This body of a 33 g indoor quadcopter guards four 31 mm propellers and carries everything else; 20,000 are needed a year. From the floor midway between the rotors, nose toward -y, the rotor axes stand at (±23, ±23), with 7 x 16 mm motor cans from z 3 to 19 and blades up to z 25.2; a bottom plate at z 21.7 has 2.5 mm seats, 0.5 deep, 18.4 mm out on both axes, and clamps 3 mm dampers of 2.4 mm bore to 2.7 mm; a camera with a 10 mm lens and 14 mm board has its front at (0, -13.9, 37.3), tilted up 20 degrees, above a retainer with its top at z 30 and 1 mm deep seats at (±6.8, -9.6), all on M1.2 x 4 screws. It must hold paired 0.6 mm motor leads and two 1.3 mm battery leads, take 8.1 N on each motor's foot in a landing, and fit in 100 x 100 x 50 mm.

Polypropylene is light and bends before it breaks, and 20,000 a year pays for an injection mould that makes ducts, pods and dome in one, with 0.8 mm skins.

Each duct's throat is 32.2 mm, 0.6 mm outside the blade tips. The rim grows to a 21.8 mm radius fore and aft, where the craft hits things. Three arched T-section struts hold each pod; 2.7 N on each gives about 13 MPa at the duct. Three ribs closing to 6.8 mm grip the motor can, which stops on shoulders in the foot loop.

The 2.4 mm posts pass through the dampers and bottom in the plate, so the screws cannot crush them. Pilots are about 0.95 mm. Ribs in the dome seat the tilted camera, but the lens opening is level, so one straight slide forms it. Motor leads press into grooves and 0.55 mm notches, battery leads into 1.0 mm slots.

The part in build123d (millimetres):

```python
"""Shell."""

import functools
import math
from build123d import *

ARM = 23  # rotor axes from the centre lines
WALL = 0.8  # polypropylene skins and plates
DRAFT, EASY_DRAFT, SHUT_DRAFT = 1, 0.65, 3  # on skins, on ribs and in bores, and where the mould's halves shut on each other
DECK_TOP = 25.2
CEILING = DECK_TOP - WALL
PARTING = 21.7  # lower edge of the rim, throat of the ducts, top of the bottom plate
DUCT_R = 16.1
DUCT_BOTTOM = 19.4
DECK = [(22.5, 19.3, 21.8, 18.4, 29.1), (23.7, 18.8, 20.2, 18.1, 28.4), (24.7, 17.8, 18.3, 17.4, 27.3), (DECK_TOP, 16.6, 16.7, 16.6, 25.6)]
DECK_ROOM = [(22.2, 18.5, 20.9, 16.6, 28.3), (23.2, 18.1, 19.5, 16.5, 27.7), (24, 17.3, 17.9, 16.3, 26.6), (CEILING, 16.4, 16.5, 16, 25)]
BUMPER_START, BUMPER_FULL, BUMPER_STEP, BUMPER_END = -10, 85, 103, 121  # degrees round a duct, from abeam
DOME_TOP = 43.6
DOME = [
    (25, -25.6, 25.4, 15, -1, 0.3, 5.5),
    (25.3, -24.2, 23.4, 12.7, -2, 0.3, 5.3),
    (26, -22.8, 21.4, 11.5, -3, 0.3, 4.7),
    (27.5, -21.3, 18.9, 11.1, -3.8, 0.27, 3.5),
    (30, -19.9, 15.8, 11, -4.4, 0.19, 1.7),
    (34, -18.4, 11.3, 10.8, -5, 0.1, 0.3),
    (38, -16.2, 6.7, 9.5, -5.6, 0.05, 0),
    (41, -13.5, 2.6, 7.2, -6, 0, 0),
    (43, -9.8, -2, 3.7, -6, 0, 0),
    (DOME_TOP, -6.8, -5.2, 0.8, -6, 0, 0),
]
CHEEK_HALF = 4.5
OPENING_R, OPENING_Z = 5.6, 36.5
OPENING_BACK, SCOOP_BACK = -9.5, -14.5  # where the lens opening and its floor end inside the dome
POD_R, POD_TOP, POD_WIDEST, POD_DRAFT, SLEEVE_BOTTOM = 4.4, 18, 15, 0.8, 9.5
POD_FIT, CRUSH_RIB_R = 0.2, 0.8  # at their foot the sleeve's ribs close so much under the can
LOOP_W, LOOP_CORNER, LOOP_INSIDE_R = 3.6, 2.2, 2.9
STRUT_W, STRUT_ANGLES = 3, (0, 120, 240)  # from the line to the craft's centre
EDGE_ROUND = 0.3  # on the struts' flanges and the pods' rims
STRUT_ARCH = [(4, 14.2), (5.6, 17.3), (8, 19.5), (12, 21.2), (DUCT_R + WALL / 2, PARTING)]  # middle of the flange: radius, height
RIB_ARCH = [(4, 10), (7.5, 14.3), (12, 17.8), (DUCT_R + WALL / 2, 19.7)]  # lower edge of the rib
MARK_AT, MARK_D, MARK_PIP_D, MARK_Z = 14, 1.8, 0.7, 21.7  # round tool mark with a pip, on each inner strut
GRIP_W, GRIP_R, GRIP_Z = 0.55, 5.4, 20.6  # grooves at the pod and notches in the duct's edge that grip a motor's leads
BOARD_PITCH = 26  # whoop board standard, 26 x 26 holes, set as a diamond
POST_AT = BOARD_PITCH / math.sqrt(2)
POSTS = [(POST_AT, 0), (-POST_AT, 0), (0, POST_AT), (0, -POST_AT)]
POST_D = 2.4
PILOT_D = 0.95
SCREW_D = 1.2
SCREW_L = 4
SCREW_PITCH = 0.4
PILOT_DEPTHS = (4.5, 4.5, 6.2, 8.9, 11.4, 11.4)  # from each screw's head; the taller bosses are cored up to the skin
SPIGOT = 0.5
LEAD_IN = 0.3
STIFFENER_T = 0.7  # ribs, gussets and webs
BOSS_X, BOSS_Y, BOSS_Z = 6.8, -9.6, 29  # the retainer's screw bosses, in line with its push on the camera
HOLD_RIB_X, BACKSTOP_H, BACKSTOP_L = 3, 1, 2.5  # ribs that seat the camera and stand behind its board
RELIEF_X, RELIEF_YS, RELIEF_GAP = 2, (22.7, 24.4), 1  # two ribs whose slots grip the battery leads
MOTOR_D = 7
MOTOR_Z = 3
ROTORS = {
    "front right": (-ARM, -ARM, 1, 30),
    "front left": (ARM, -ARM, -1, 29),
    "rear left": (ARM, ARM, 1, 19),
    "rear right": (-ARM, ARM, -1, 31),
}
LENS_AT, TILT = (0, -13.9, 37.3), 20
HOLDER_AT = 5.5
HOLDER_W = 9
SENSOR_AT = 10
SENSOR_W = 14
SENSOR_T = 1
CAMERA_PLAY = 0.2
RETAINER_TOP, RETAINER_BOTTOM = 30, 27.8  # its bar, into which the bosses' ends reach
DAMPER_D = 4.6
EAR_T, SPINE_T = 1.6, 1.2  # the bottom plate from a screw's head up to its top, at the sides and at nose and tail
POWER_LEAD_D = 1.3
LEAD_BESIDE = 0.7  # a motor's two leads lie either side of the strut's rib
SLOPE, EASY_SLOPE, SHUT_SLOPE = (math.tan(math.radians(angle)) for angle in (DRAFT, EASY_DRAFT, SHUT_DRAFT))
ON_FLOOR = (Align.CENTER, Align.CENTER, Align.MIN)
HANGING = (Align.CENTER, Align.CENTER, Align.MAX)
CAMERA = Plane(LENS_AT, (1, 0, 0), (0, -math.cos(math.radians(TILT)), math.sin(math.radians(TILT))))
DUCTS = [Location((x, y, 0), (0, 0, math.degrees(math.atan2(-y, -x)))) for x, y, _, _ in ROTORS.values()]
BOSSES = [(BOSS_X, BOSS_Y), (-BOSS_X, BOSS_Y)]
POST_ENDS = [(x, y, PARTING - SPIGOT) for x, y in POSTS] + [(x, y, BOSS_Z) for x, y in BOSSES]
SCREWS = [(x, y, PARTING - (EAR_T if x else SPINE_T)) for x, y in POSTS] + [(x, y, RETAINER_BOTTOM) for x, y in BOSSES]


def behind_lens(depth, up):
    """The (y, z) of a point so far behind the lens's front and so far above its axis."""
    point = CAMERA.from_local_coords((0, up, -depth))
    return point.Y, point.Z


def deck_outline(z, abeam, bumper, inboard, waist, inset):
    """One level of the deck: four rings with their bumpers, joined by round waists."""

    def at(r, angle):
        return Vector(ARM, ARM, z) + Vector(r, 0).rotate(Axis.Z, angle)

    def meets_waist(ring):
        blend = (ARM**2 + (waist - ARM) ** 2 - ring**2) / (2 * (ring - waist + ARM))
        return math.degrees(math.atan2(-ARM, waist + blend - ARM))

    def ramp(r0, a0, r1, a1):
        points = [at(r0 + (r1 - r0) * (1 - math.cos(k * math.pi / 6)) / 2, a0 + (a1 - a0) * k / 6) for k in range(7)]
        ways = [Vector(0, r * math.radians(a1 - a0) / 6).rotate(Axis.Z, a) for r, a in ((r0, a0), (r1, a1))]
        return Edge.make_spline(points, ways, parameters=list(range(7)), scale=False)

    def arc(r, a0, a1):
        return Edge.make_three_point_arc(at(r, a0), at(r, (a0 + a1) / 2), at(r, a1))

    step, end = BUMPER_STEP - inset, BUMPER_END - inset
    quarter = [
        arc(abeam, meets_waist(abeam), BUMPER_START),
        ramp(abeam, BUMPER_START, bumper, BUMPER_FULL),
        arc(bumper, BUMPER_FULL, step),
        ramp(bumper, step, inboard, end),
        arc(inboard, end, 90 - meets_waist(inboard)),
    ]
    side, tail = quarter[0] @ 0, quarter[-1] @ 1
    half = [
        Edge.make_three_point_arc((side.X, -side.Y, z), (waist, 0, z), side),
        *quarter,
        Edge.make_three_point_arc(tail, (0, waist, z), (-tail.X, tail.Y, z)),
        *(edge.mirror(Plane.YZ) for edge in quarter[::-1]),
    ]
    return Wire([*half, *(edge.rotate(Axis.Z, 180) for edge in half)])


def deck_body(levels, bottom, inset=0):
    """The deck lofted through its levels, on an upright band that reaches down to bottom. inset turns the bumper's step back."""
    outlines = [deck_outline(*level, inset) for level in levels]
    band = Solid.extrude(Face(outlines[0]), (0, 0, bottom - levels[0][0]))
    return Solid.make_loft(outlines).fuse(band)


def dome_body(wall=0, count=48):
    """The dome lofted through its contours; with wall, the room inside it."""
    rings = []
    for z, nose, tail, half, widest, taper, cheek in DOME:
        rings.append([])
        for k in range(count):
            across, along = math.sin(2 * math.pi * k / count), math.cos(2 * math.pi * k / count)
            y = widest + along * (tail - nose) / 2 + along**2 * ((tail + nose) / 2 - widest)
            x = across * (half * (1 - taper * along**2) + cheek * math.exp(-((y / CHEEK_HALF) ** 2)))
            rings[-1].append(Vector(x, y, z))
    wires = []
    for i, ring in enumerate(rings):
        points = []
        for k, point in enumerate(ring):
            normal = Vector(0, 0, 1)
            if 0 < i < len(rings) - 1:
                upward = (rings[i + 1][k] - point).normalized() + (point - rings[i - 1][k]).normalized()
                normal = upward.cross(ring[(k + 1) % count] - ring[k - 1]).normalized()
            points.append(point - normal * wall)
        wires.append(Wire([Edge.make_spline(points, periodic=True, parameters=list(range(count + 1)))]))
    return Solid.make_loft(wires)


def lens_opening(front):
    """The drafted, level opening in the dome's nose, from inside the dome out to y = front."""
    length = OPENING_BACK - front
    back_r = OPENING_R - SLOPE * (OPENING_BACK - SCOOP_BACK)
    return Solid.make_cone(back_r, back_r + SLOPE * length, length, Plane((0, OPENING_BACK, OPENING_Z), (0, 0, 1), (0, -1, 0)))


def duct_wall(height):
    """The outside of a duct, from its lower edge up."""
    return Solid.make_cone(DUCT_R + WALL, DUCT_R + WALL + 2 * height * SLOPE, height, Plane.XY.offset(DUCT_BOTTOM))


@functools.cache
def pod_room():
    """The seat of a standard 7 mm motor can, with its lead-in, crush ribs and shoulders, and the inside of the foot loop."""
    low = MOTOR_D / 2 + 0.01
    high, sleeve = low + (POD_TOP - MOTOR_Z) * EASY_SLOPE, POD_TOP - 0.5 - SLEEVE_BOTTOM
    with BuildPart() as room:
        with BuildSketch(Plane.XZ) as section:
            Polygon(
                (0, WALL), (LOOP_INSIDE_R, WALL), (LOOP_INSIDE_R, MOTOR_Z), (low, MOTOR_Z),
                (high, POD_TOP - 0.3), (high + 0.15, POD_TOP), (0, POD_TOP), align=None,
            )
            fillet(section.vertices().sort_by_distance((LOOP_INSIDE_R, WALL, 0))[0], 1)
        revolve(axis=Axis.Z)
        with PolarLocations((MOTOR_D - POD_FIT) / 2 + CRUSH_RIB_R, len(STRUT_ANGLES), 60):
            with Locations((0, 0, SLEEVE_BOTTOM)):
                Cone(CRUSH_RIB_R, CRUSH_RIB_R - sleeve * EASY_SLOPE, sleeve, align=ON_FLOOR, mode=Mode.SUBTRACT)
    return room.part


def flange_line(offset):
    """Points of the strut's arch, moved so far square to it."""
    pairs = zip([STRUT_ARCH[0], *STRUT_ARCH], [*STRUT_ARCH[1:], STRUT_ARCH[-1]])
    return [(r, z + offset * math.hypot(1, (b[1] - a[1]) / (b[0] - a[0]))) for (r, z), (a, b) in zip(STRUT_ARCH, pairs)]


def between(above, below):
    """The side view of a strut's part, between two curves."""
    with BuildSketch(Plane.XZ) as view:
        with BuildLine():
            upper, lower = Spline(above), Spline(below)
            Line(upper @ 0, lower @ 0)
            Line(upper @ 1, lower @ 1)
        make_face()
    return view.sketch


def strut():
    """An arched strut of T section, along x."""
    rib, flange = between(STRUT_ARCH, RIB_ARCH), between(flange_line(WALL / 2), flange_line(-WALL / 2))
    with BuildPart() as band:
        extrude(flange, amount=STRUT_W / 2, both=True)
        fillet(band.edges().filter_by(GeomType.BSPLINE).sort_by(Axis.Z)[-2:], EDGE_ROUND)
    with BuildPart() as part:
        extrude(rib, amount=STRUT_W / 2, both=True)
        with BuildSketch(Plane.XY.offset(SLEEVE_BOTTOM)):
            Rectangle(4 * DUCT_R, STIFFENER_T)
        extrude(amount=DECK_TOP - SLEEVE_BOTTOM, taper=-EASY_DRAFT, mode=Mode.INTERSECT)
        add(band.part)
    return part.part


def lead_fins():
    """Two fins on the sleeve, under the inner strut's flange; each makes a groove with the rib."""
    under = between(STRUT_ARCH, [(r, SLEEVE_BOTTOM) for r, _ in STRUT_ARCH])
    with BuildPart() as fins:
        with BuildSketch(Plane.XY.offset(SLEEVE_BOTTOM)):
            with Locations(*[(GRIP_R, side * (LEAD_BESIDE + GRIP_W)) for side in (1, -1)]):
                Rectangle(GRIP_R - MOTOR_D / 2, GRIP_W, align=(Align.MAX, Align.CENTER))
        extrude(amount=POD_TOP - SLEEVE_BOTTOM, taper=-EASY_DRAFT)
        extrude(under, amount=STRUT_W, both=True, mode=Mode.INTERSECT)
    return fins.part


def pod_and_struts():
    """A motor pod with its foot loop and three struts."""
    one_strut, fins = strut(), lead_fins()
    with BuildPart() as pod:
        with BuildSketch(Plane.XZ) as section:
            foot = POD_R - POD_WIDEST * math.tan(math.radians(POD_DRAFT))
            Polygon((0, 0), (foot, 0), (POD_R, POD_WIDEST), (POD_R - (POD_TOP - POD_WIDEST) * SLOPE, POD_TOP), (0, POD_TOP), align=None)
            fillet(section.vertices().sort_by_distance((foot, 0, 0))[0], LOOP_CORNER)
            fillet(section.vertices().sort_by_distance((POD_R, POD_TOP, 0))[0], EDGE_ROUND)
        revolve(axis=Axis.Z)
        with BuildSketch(Plane.XZ):  # the two windows that leave the loop
            Polygon((LOOP_W / 2, 0), (2 * POD_R, 0), (2 * POD_R, SLEEVE_BOTTOM), (LOOP_W / 2 + SLEEVE_BOTTOM * SLOPE, SLEEVE_BOTTOM), align=None)
            mirror(about=Plane.YZ)
        extrude(amount=2 * POD_R, both=True, mode=Mode.SUBTRACT)
        for angle in STRUT_ANGLES:
            add(one_strut, rotation=(0, 0, angle))
        add(fins)
        add(pod_room(), mode=Mode.SUBTRACT)
        with BuildSketch(Plane((MARK_AT, 0, MARK_Z))):
            Circle(MARK_D / 2)
            Circle(MARK_PIP_D / 2, mode=Mode.SUBTRACT)
        extrude(amount=1, mode=Mode.SUBTRACT)
    return pod.part


def lead_grip():
    """Two ribs across the tail. The battery leads are pressed into their slots, and the bottom plate then shuts these."""
    with BuildPart() as grip:
        with BuildSketch(Plane.XY.offset(PARTING)):
            with Locations(*[(0, y) for y in RELIEF_YS]):
                Rectangle(2 * (ARM - DUCT_R - WALL / 2), STIFFENER_T)
        extrude(amount=DECK_TOP + 1 - PARTING, taper=-DRAFT)
        with BuildSketch(Plane.XZ):
            slot = [(RELIEF_GAP / 2 + LEAD_IN, 0), (RELIEF_GAP / 2, LEAD_IN), (RELIEF_GAP / 2, POWER_LEAD_D + LEAD_IN)]
            with Locations((RELIEF_X, PARTING), (-RELIEF_X, PARTING)):
                Polygon(*slot, *[(-x, z) for x, z in slot[::-1]], align=None)
        extrude(amount=-2 * ARM, mode=Mode.SUBTRACT)
    return grip.part


def post_end(length):
    """The chamfered end of a post, on z = 0."""
    with BuildPart() as end:
        Cylinder(POST_D / 2, length, align=ON_FLOOR)
        chamfer(end.edges().sort_by(Axis.Z)[0], LEAD_IN)
    return end.part


def dome_fittings():
    """What stands inside the shell, drawn on up through its skin: posts, gussets, bosses, ribs and the lens opening's floor."""
    top, grip = DOME_TOP, lead_grip()
    with BuildPart() as ribs:  # they seat the lens holder's top, with the camera board's upper edge between them
        with BuildSketch(Plane.YZ):
            nose = behind_lens(HOLDER_AT + 1, HOLDER_W / 2)
            Polygon(nose, behind_lens(SENSOR_AT, HOLDER_W / 2), behind_lens(SENSOR_AT, SENSOR_W), (nose[0] - 0.2, top + 2), align=None)
            y, z = behind_lens(SENSOR_AT + SENSOR_T + CAMERA_PLAY, SENSOR_W / 2)
            Polygon((y, z - BACKSTOP_H), (y + BACKSTOP_L, z - BACKSTOP_H), (y + BACKSTOP_L, top + 2), (y - 0.1, top + 2), align=None)
        extrude(amount=SENSOR_W, both=True)
        with BuildSketch(Plane.XY.offset(OPENING_Z)):
            with Locations((HOLD_RIB_X, 0), (-HOLD_RIB_X, 0)):
                Rectangle(STIFFENER_T, 2 * SENSOR_W)
        extrude(amount=top - OPENING_Z, taper=-DRAFT, mode=Mode.INTERSECT)
    with BuildPart() as fittings:
        for x, y, z in [(x, y, PARTING) for x, y in POSTS] + [(x, y, RETAINER_TOP) for x, y in BOSSES]:
            with Locations((x, y, z)):
                Cone(POST_D / 2, POST_D / 2 + (top - z) * SLOPE, top - z, align=ON_FLOOR)
        with BuildSketch(Plane.XY.offset(RETAINER_TOP + CAMERA_PLAY)):  # webs that tie the bosses to the dome
            with Locations(*[(math.copysign(BOSS_X + POST_D, x), y) for x, y in BOSSES]):
                Rectangle(2 * POST_D - PILOT_D, STIFFENER_T)
        extrude(amount=top - RETAINER_TOP, taper=-EASY_DRAFT)
        with BuildSketch(Plane.XY.offset(CEILING)):  # gussets, which also stop the nose and tail dampers
            with Locations(*POSTS[2:]):
                Rectangle(DAMPER_D, STIFFENER_T)
        extrude(amount=OPENING_Z - CEILING, taper=-DRAFT)
        with BuildSketch(Plane((0, SCOOP_BACK, OPENING_Z), (1, 0, 0), (0, -1, SLOPE))):
            Circle(OPENING_R + WALL)
            Rectangle(2 * (OPENING_R + WALL), OPENING_R + WALL, align=(Align.CENTER, Align.MIN))
        extrude(amount=7, dir=(0, -1, 0))
        add(ribs.part)
        add(grip)
    return fittings.part


@functools.cache
def make_shell():
    fittings, pod, opening = dome_fittings(), pod_and_struts(), lens_opening(DOME[0][1])
    ends = [Pos(place) * post_end(SPIGOT if place[2] < PARTING else RETAINER_TOP - BOSS_Z) for place in POST_ENDS]
    with BuildPart() as room:
        add(deck_body(DECK_ROOM, PARTING - 1, inset=2))
        add(dome_body(WALL))
        with Locations(*DUCTS):
            add(duct_wall(OPENING_Z - DUCT_BOTTOM), mode=Mode.SUBTRACT)
        add(fittings, mode=Mode.SUBTRACT)
    with BuildPart() as shell:
        add(deck_body(DECK, PARTING))
        add(dome_body())
        add(room.part, mode=Mode.SUBTRACT)
        add(ends)
        with Locations(*DUCTS):
            add(duct_wall(PARTING - DUCT_BOTTOM))
            with Locations((0, 0, PARTING)):  # the bore opens both ways from its throat
                Cone(DUCT_R, DUCT_R + 10 * SLOPE, 10, align=ON_FLOOR, mode=Mode.SUBTRACT)
                Cone(DUCT_R + 4 * SLOPE, DUCT_R, 4, align=HANGING, mode=Mode.SUBTRACT)
            add(pod)
            with Locations(*[(DUCT_R + WALL / 2, side * LEAD_BESIDE, GRIP_Z) for side in (1, -1)]):
                Box(2 * WALL, GRIP_W, GRIP_Z - DUCT_BOTTOM, align=HANGING, mode=Mode.SUBTRACT)
        add(opening, mode=Mode.SUBTRACT)
        mouth = (PILOT_D + SCREW_L * EASY_SLOPE) / 2
        for place, deep in zip(SCREWS, PILOT_DEPTHS):
            with Locations(place):
                Cone(mouth, mouth - deep * EASY_SLOPE, deep, align=ON_FLOOR, mode=Mode.SUBTRACT)
        with Locations(*POST_ENDS):  # lead-in for each screw
            Cone(SCREW_D / 2 + 0.05, PILOT_D / 2 - 0.05, SCREW_PITCH, align=ON_FLOOR, mode=Mode.SUBTRACT)
    return shell.part


result = make_shell()
```
